We need a place at the back of a tabletop robot for its power socket and the rocker switch that stops its motors.

It goes on the rear face of a 15 mm high slotted rail that takes M3 nuts along a line 7.5 mm above its underside. Take the rail's underside and the robot's middle as datum. Two joining plates on the same face leave 39 mm free between them, 19.5 to each side. A cable clamp begins 58 mm up.

The socket has an M8 × 1 thread and a nut 13 mm across flats behind. The rocker snaps into a window of 19.2 × 12.9 mm in a 2 mm sheet; its bezel is 21 × 15 mm and its body reaches 17 mm back, so it can't sit in front of the rail. Reckon with 20 N from a plug being pushed in. Indoors, 20 a year.

A flat plate does the whole job, so it is laser-cut from 2 mm 5052 aluminium, the sheet the rocker's catches are made for, then tumbled and anodised. It needs no bend.

It is 38 mm wide, which leaves 0.5 mm to the plate on either side, and 45 mm high. Two 3.4 mm holes, 20 mm apart and 7.5 mm up, meet the rail's slot. Socket hole and window both have their middle 31 mm up; the window's lower edge is then 6.4 mm above the rail, so the switch body passes over it. They stand 18 mm apart, which leaves 4 mm between the socket nut's corner and the rocker's body.

A 20 N push bends the plate where it leaves the rail: 20 × 16 = 320 N·mm on 38 × 2² / 6 = 25 mm³, or 13 MPa. The corners have a 2 mm radius.

CAD program (CadQuery, mm):

```python
"""Power panel, drawn flat as seen from behind the robot: x runs to the right from the robot's middle, y up from the rail's underside, z out from the rail's rear face."""

import cadquery as cq

SIDES = (1, -1)  # right, then left, seen from behind the robot
M3_CLEAR = 3.4
RAIL = 15
PLATE_T = 2
PANEL_W, PANEL_H, PANEL_SCREW_X = 38, 45, 10
JACK_AT, JACK_HOLE = (-9.5, 31), 8.2  # 5.5 x 2.1 socket with an M8 x 1 thread
ROCKER_AT, ROCKER_HOLE = (8.5, 31), (12.9, 19.2)  # 21 x 15 snap-in rocker

panel = (
    cq.Workplane("XY")
    .center(0, PANEL_H / 2)
    .rect(PANEL_W, PANEL_H)
    .extrude(PLATE_T)
    .edges("|Z")
    .fillet(2)
)

cutouts = (
    cq.Workplane("XY")
    .pushPoints([(s * PANEL_SCREW_X, RAIL / 2) for s in SIDES])
    .circle(M3_CLEAR / 2)
    .pushPoints([JACK_AT])
    .circle(JACK_HOLE / 2)
    .pushPoints([ROCKER_AT])
    .rect(*ROCKER_HOLE)
    .extrude(PLATE_T)
)

result = panel.cut(cutouts)
```
